Inner end of a climbing robot's leg: fixed to the body, it carries the hip hinge. Origin at the hinge's centre, x outward, y along the hinge, z off the wall; mm.

- Body top at z -2.5. M3 screws stand 4 out of it at x -47.5 and -38, y ±13.5. A pocket, 16.4 wide and 4 deep, runs from x -64 to the body's edge at -32.8.
- Two 10 x 15 x 3 bearings start at y -1.4 and 4.5.
- The moving half, 25 across, lies below y -1 and swings ±35°. Its 99° stop notch faces -x, radius 8.7 to 13.4, down to y -5.3. Round an 11.4 boss, which meets the first bearing at y -1.4, its face is sunk to y -1.7, out to 9 radius and, over 160° facing -x, to 13.4.
- Between the halves run a 0.6 tendon at 9 radius and two 1.2 wires at 9.3. The tendon goes to a spool at x -72.4, z 12.5. The wires pull 220 N and end in M3 x 10 adjusters.
- Pressed-in M3 inserts, 4 across, take the screws (4 long) and the adjusters (5 long).
- A rubber sleeve grips a 15 tube; its groove is at x -20.5, 4.7 wide, 0.7 deep.
- Load: 23 N, 108 beyond the hinge.
- 40 a year.

The load bends the root with 23 N x 138 mm = 3.2 N m where the tube meets the body. A flat 5 mm tab would be shallow for that, so a 16 mm wide keel under it sinks into the body's pocket and makes the section 8.8 mm deep. The wires run on through this section to their adjusters at the tab's inner end, where they can be reached.

PETG is printed with the tab level, so the layers run along the bending. The bearing seats are then reamed, because a print alone is too rough for a press fit.

At the hinge, a drum of 8.7 mm radius puts the tendon and wires at their radii. A web between their ways backs it against the tube. A 28° tooth stands in the 99° notch and stops the swing at (99 - 28) / 2 = 35.5°. Low studs, 4.5 mm across, catch the sleeve's groove.

CAD program (CadQuery, mm):

```python
"""Root link. Origin: the hip's centre."""

import math
import cadquery as cq

CHANNEL_DEPTH = 4
HIP_X = 119
TUBE_D, KNUCKLE_D = 15, 25
TAB_X, TAB_END_X, TUBE_X, TAB_T = 67.4, 92, 88.5, 5
TAB_W, TAB_HOLES = 36, [(x, y) for x in (71.5, 81) for y in (-13.5, 13.5)]
KEEL_W, KEEL_H = 16, CHANNEL_DEPTH - 0.2    # a rib under the tab, sunk in the plate
DRUM_Y = -1.4
CHEEK_Y = 1.2
KNUCKLE_PLAY = 0.3
NECK = [(8, 9.2), (15.4, 7.4)]              # cone between knuckle and tube: distance, radius
BEARING = (10, 15, 3)                       # open 6700: bore, outside, width
BEARING_YS, BEARING_SEAT_D = (DRUM_Y, TUBE_D / 2 - BEARING[2]), BEARING[1] - 0.03
SHOULDER_D = 13.4
STOP_R, STOP_ANGLE, STOP_Y = (9.2, 13.4), 28, -5                       # a shoulder that stands in the moving half's notch
TENDON_D = 0.6
TENDON_R = 9
TENDON_WAY = 2
DRUM_R = TENDON_R - TENDON_D / 2
WAY_SLOPE = 22
WAY_BEND_R = 15
WEB_R = TENDON_R - TENDON_WAY / 2           # a web between the lines' ways backs the drum against the tube
ROOT_BEND_X = 15
TENDON_EXITS = (5.8, 3.6)
STAY_D, STAY_Y = 1.2, 0.3                   # 1 mm 7 x 7 wire rope, nylon coated
STAY_R = DRUM_R + STAY_D / 2
STAY_TAB = (-30, 4.6, -1)
ADJUSTER = (10, 4, 2.5)
STUD_D, STUD_H, STUD_X = 4.5, 0.7, 20.5     # distance from the hinge's centre


def block(x, y, z):
    return cq.Workplane("XY").box(x[1] - x[0], y[1] - y[0], z[1] - z[0]).translate((sum(x) / 2, sum(y) / 2, sum(z) / 2))


def sector(radii, middle, angle, y, depth):
    """A ring sector round a knuckle's axis, its middle measured from +x toward +z."""
    at = lambda r, a: (r * math.cos(math.radians(a)), r * math.sin(math.radians(a)))
    start, end = middle - angle / 2, middle + angle / 2
    return (
        cq.Workplane("XZ", origin=(0, y, 0))
        .moveTo(*at(radii[0], start))
        .lineTo(*at(radii[1], start))
        .threePointArc(at(radii[1], middle), at(radii[1], end))
        .lineTo(*at(radii[0], end))
        .threePointArc(at(radii[0], middle), at(radii[0], start))
        .close()
        .extrude(depth)
    )


def tendon_way(run):
    """A narrow way along a rounded polyline in a link's middle plane."""
    way = cq.Wire.makePolygon([(x, 0, z) for x, z in run]).fillet(WAY_BEND_R)
    return cq.Workplane("XZ").newObject(way.offset2D(TENDON_WAY / 2)).toPending().extrude(TENDON_WAY / 2, both=True)


def line_z(radius, x, slope=WAY_SLOPE):
    """Height over a link's axis of a line that leaves a drum at this radius, x from the knuckle's centre."""
    return radius / math.cos(math.radians(slope)) - abs(x) * math.tan(math.radians(slope))


def root_stay(s):
    """The corners of the upper (1) or lower (-1) stay in the root link, from the hip's centre."""
    x, y, z = STAY_TAB
    return [(TAB_X - HIP_X, -s * y, z), (x, -s * y, z), (-ROOT_BEND_X, -s * STAY_Y, s * line_z(STAY_R, ROOT_BEND_X))]


def cheek_end(far):
    """A tube from x = far to a knuckle's flat half, with the lines' drum and its web, two bearing seats and the shoulder."""
    (inner, outer), seat_r, mouth = BEARING_YS, BEARING_SEAT_D / 2, BEARING[1] / 2 + 0.3
    (near, wide), (neck_end, narrow) = NECK
    neck = (
        cq.Workplane("XY")
        .polyline([(-near, 0), (-near, wide), (-neck_end, narrow), (-neck_end, 0)])
        .close()
        .revolve(360, (0, 0), (1, 0))
    )
    tube_start = -(BEARING[1] / 2 + 1)
    tube = cq.Workplane("YZ", origin=(far, 0, 0)).circle(TUBE_D / 2 - 0.01).extrude(tube_start - far)
    clearance = cq.Workplane("XZ", origin=(0, CHEEK_Y, 0)).circle(KNUCKLE_D / 2 + KNUCKLE_PLAY).extrude(CHEEK_Y + TUBE_D)
    drum = cq.Workplane("XZ", origin=(0, CHEEK_Y, 0)).circle(DRUM_R).extrude(CHEEK_Y - DRUM_Y)
    web = (
        cq.Workplane("XZ", origin=(0, CHEEK_Y, 0))
        .polyline([(-x, s * line_z(WEB_R, x)) for x, s in ((DRUM_R / 2, 1), (STOP_R[1], 1), (STOP_R[1], -1), (DRUM_R / 2, -1))])
        .close()
        .extrude(CHEEK_Y - DRUM_Y)
    )
    seats = (
        cq.Workplane("XY")
        .polyline([(0, inner), (mouth, inner), (seat_r, inner + 0.3), (seat_r, inner + BEARING[2]), (SHOULDER_D / 2, inner + BEARING[2]), (SHOULDER_D / 2, outer),
                   (seat_r, outer), (seat_r, TUBE_D / 2 - 0.3), (mouth, TUBE_D / 2), (0, TUBE_D / 2)])
        .close()
        .revolve(360, (0, 0), (0, 1))
    )
    studs = cq.Workplane("XY", origin=(-STUD_X, 0, 0)).circle(STUD_D / 2).extrude(TUBE_D / 2 + STUD_H, both=True)
    return (
        cq.Workplane("XZ")
        .sphere(KNUCKLE_D / 2)
        .union(neck)
        .intersect(block((far, KNUCKLE_D / 2 - KNUCKLE_PLAY), (CHEEK_Y, TUBE_D / 2), (-KNUCKLE_D, KNUCKLE_D)))
        .union(tube)
        .cut(clearance)
        .union(drum)
        .union(web)
        .union(sector(STOP_R, 180, STOP_ANGLE, DRUM_Y, DRUM_Y - STOP_Y))
        .cut(seats)
        .union(studs)
    )


face, mouth = TUBE_X - HIP_X, KNUCKLE_D / 2 - 1.5
tab = block((TAB_X - HIP_X, TAB_END_X - HIP_X), (-TAB_W / 2, TAB_W / 2), (-TAB_T / 2, TAB_T / 2)).edges("|Z").fillet(1)
keel = block((TAB_X - HIP_X, face), (-KEEL_W / 2, KEEL_W / 2), (-TAB_T / 2 - KEEL_H, 0))

# blend between tab and tube
blend = (
    cq.Workplane("XZ")
    .moveTo(face - 2, 0)
    .lineTo(face - 2, TAB_T / 2)
    .threePointArc((face - 2 + math.sqrt(2), TAB_T / 2 + 2 - math.sqrt(2)), (face, TAB_T / 2 + 2))
    .lineTo(face, 0)
    .close()
    .extrude(5.5, both=True)
)
tab_holes = cq.Workplane("XY", origin=(-HIP_X, 0, -TAB_T / 2)).pushPoints(TAB_HOLES).circle(4 / 2).extrude(TAB_T)
link = cheek_end(face).union(tab).union(keel).union(blend).cut(tab_holes)

for s, z in zip((1, -1), TENDON_EXITS):
    link = link.cut(tendon_way([(-mouth, s * line_z(TENDON_R, mouth)), (-ROOT_BEND_X, s * line_z(TENDON_R, ROOT_BEND_X)), (face, z), (face - 4, z + 0.7)]))

# the stays run on through the tab, over the keel, to their adjusters
for s in (1, -1):
    corners = root_stay(s)
    way = cq.Wire.makePolygon([*corners, (-mouth, -s * STAY_Y, s * line_z(STAY_R, mouth))]).fillet(WAY_BEND_R)
    stay = cq.Workplane("YZ", origin=corners[0]).circle(STAY_D / 2 + 0.25).sweep(way)
    adjuster = cq.Workplane("YZ", origin=corners[0]).circle(4 / 2).extrude(ADJUSTER[0] + 0.5)
    link = link.cut(stay).cut(adjuster)

result = link
```
